This lower jaw swings on a pivot and presses a die up against a snap. Datum: that pivot, x rearward along the snap plane, y up, jaw closed.

- Pivot rivet: 6 mm shank, 5.0 kN.
- Handle: 6 mm rivet at (-3.5, -34), pushing with 4.26 kN.
- Return spring: 0.8 mm wire hook at (1.5, -19.5).
- Die holder: axis at x = -58, seat 14.4 below the snap plane, both turned 0.9 degrees about the datum toward it. Foot 11 mm across, spigot 4 × 1.2. The die takes 2.5 kN.
- Both forks, on the frame and on the handle: 5.30 mm inside, in formed sheet that may stray by 0.2.
- Upper jaw: relieved over the pivot in an arc of radius 16 about (-1.4, -8.7).

It opens by up to 29.5 degrees. The side play decides how well punch and die line up. Quantity: 50,000 a year.

Two things pull against each other here: the jaw must never bind in forks that stray by 0.2 mm, yet each bit of play shows at the die, 58 mm out. It is ground to 5.00 mm after hardening, which leaves 0.30 mm in all.

The piece is a drop forging in 42CrMo4, at 50 HRC, parted in the middle plane with 5 degrees of draft. The plate is deep between pivot and die, where 2500 × 58 = 145 N·m bends it. At the handle's rivet the pressure is 4260 / (6 × 5) = 142 MPa.

Both rivet holes are 6.2 mm. Round the pivot the top is a rounded eye that reaches y = 6.3, under the upper jaw's arc. The spring's hole is 5.2 mm, wide enough for the hook to turn in.

At the tip, a boss of 6 mm radius carries the milled seat, and a 4.1 mm pilot hole centres the holder for welding. Nine tooth gaps are milled behind it.

The part in CadQuery (millimetres):

```python
"""Moving jaw."""

from math import cos, radians, sin, tan
import cadquery as cq

GAP, PLAY = 2.65, 0.15  # from the middle plane to the inside of the cheeks, which the fixed jaw's ground tang spaces; the moving jaw's play on each side, more than formed cheeks stray
PLATE = 2 * (GAP - PLAY)
RIVET_HOLE = 6.2
PIVOT_B = (-3.5, -34)  # in the moving jaw
DRAFT, FORGED_EDGE, BITE_WIDTH = 5, 0.8, 9
DIE_REACH, SEAT_Y, SEAT_END = -58, 14.4, 7  # axis of punch and die; their seats on the tips, which end so far behind it
SEAT_LEAN = 0.9  # each seat is turned about the jaw's pivot, so that punch and die are in line on a set snap, not when they touch
TIP_Y, BOSS_R = 12.5, 6
TEETH, TOOTH_PITCH, ROOT_R = 9, 3.1, 0.5
FIRST_TOOTH, TEETH_LEAN = -7, 13  # degrees from the crown: the first root, and the way that all roots point
BITE_R, BITE_X, BITE_Y = 36, -46, 15.6  # arc through the roots of the teeth, and its crown
SWELL_AT, SWELL_SIZE, SWELL_TURN, SWELL_BLEND = (-46, 10.5), (22.5, 8.5), -9, 7  # the swelling that carries the teeth
SPRING_EYE, EYE_D = (1.5, -19.5), 5.2
JAW_HOLES = [((0, 0), RIVET_HOLE), (PIVOT_B, RIVET_HOLE), (SPRING_EYE, EYE_D)]
MOVING_JAW = [(-62.5, -TIP_Y, 1.2), (-61.5, -16.5, 3), (-45, -29, 50), (-17, -33, 25), (-6.5, -41, 5), (3, -41, 6.5), (6.5, -17, 5), (5.5, -12, 5),
              (7, 6.3, 6.2), (-4.4, 6.3, 6.2), (-8.6, -5, 5), (-27, -6.8, 10), (-44, -13, 34)]
PILOT_D = 4.1
PILOT = 1.5
PILOT_POINT = PILOT_D / 2 / tan(radians(70))  # left by a drill of 140 degrees
PILOT_HOLE = [(0, 0), (PILOT_D / 2, 0), (PILOT_D / 2, -PILOT), (0, -PILOT - PILOT_POINT)]


def outline(corners):
    """A closed line through corners (x, y, corner radius)."""
    line = cq.Workplane("XY")
    before, after = corners[-1:] + corners[:-1], corners[1:] + corners[:1]
    for i, (a, (x, y, r), b) in enumerate(zip(before, corners, after)):
        corner = cq.Vector(x, y)
        back = (cq.Vector(a[0], a[1]) - corner).normalized()
        ahead = (cq.Vector(b[0], b[1]) - corner).normalized()
        half = back.getAngle(ahead) / 2
        start, end = corner + back * (r / tan(half)), corner + ahead * (r / tan(half))
        line = line.lineTo(start.x, start.y) if i else line.moveTo(start.x, start.y)
        if r:
            middle = corner + (back + ahead).normalized() * (r / sin(half) - r)
            line = line.threePointArc((middle.x, middle.y), (end.x, end.y))
    return line.close()


def seat(side):
    """Where punch (side 1, the fixed jaw) or holder (-1, the moving one) stands on its tip; z points at the other."""
    return (cq.Location((0, 0, 0), (0, 0, 1), side * SEAT_LEAN)
            * cq.Location((DIE_REACH, side * SEAT_Y, 0))
            * cq.Location((0, 0, 0), (1, 0, 0), side * 90))


def tooth_roots(side):
    turns = [radians(FIRST_TOOTH) + k * TOOTH_PITCH / BITE_R for k in range(TEETH)]
    return [(BITE_X + BITE_R * sin(turn), side * (BITE_Y - BITE_R + BITE_R * cos(turn)), 0) for turn in turns]


def drafted(corners, height):
    return outline(corners).extrude(height, taper=DRAFT)


side = -1
holes = JAW_HOLES

# the swelling, with the boss for the holder
sections = []
for slope in map(radians, (10, 20, 30, 40, 50)):
    grow, drop = SWELL_BLEND * (sin(radians(50)) - sin(slope)), SWELL_BLEND * (cos(slope) - cos(radians(50)))
    sections.append(
        cq.Workplane("XY", origin=(SWELL_AT[0], side * SWELL_AT[1], BITE_WIDTH / 2 - drop))
        .ellipse(SWELL_SIZE[0] + grow / 2, SWELL_SIZE[1] + grow, rotation_angle=side * SWELL_TURN)
        .val()
    )
swell = (
    cq.Workplane(obj=cq.Solid.makeLoft(sections))
    .faces("<Z").wires().toPending()
    .extrude(-(PLATE / 2 - 0.1))
)
boss = cq.Workplane("XY", origin=seat(side).toTuple()[0]).sphere(BOSS_R)

# the forging, half of it first
plate = drafted(MOVING_JAW, PLATE / 2).faces(">Z").edges().fillet(FORGED_EDGE)
jaw = (
    swell.union(boss)
    .intersect(drafted(MOVING_JAW, BOSS_R + 1), clean=False)
    .union(plate)
    .mirror("XY", union=True)
)

# teeth
tooth = (
    outline([(0, 0, ROOT_R), (-5, -5 * side, 0), (5, -5 * side, 0)])
    .extrude(BITE_WIDTH, both=True)
    .rotate((0, 0, 0), (0, 0, 1), -side * TEETH_LEAN)
)
for root in tooth_roots(side):
    jaw = jaw.cut(tooth.translate(root))

# holes
for at, d in holes:
    jaw = jaw.cut(cq.Workplane("XY").center(*at).circle(d / 2).extrude(BITE_WIDTH, both=True))

# seat of the holder, with its pilot hole
flat = cq.Workplane("XY").box(2 * SEAT_END, 3 * BOSS_R, 4, centered=(True, True, False))
pilot = cq.Workplane("XZ").polyline(PILOT_HOLE).close().revolve(360, (0, 0, 0), (0, 1, 0))
jaw = jaw.cut(flat.val().moved(seat(side))).cut(pilot.val().moved(seat(side)))

result = jaw
```
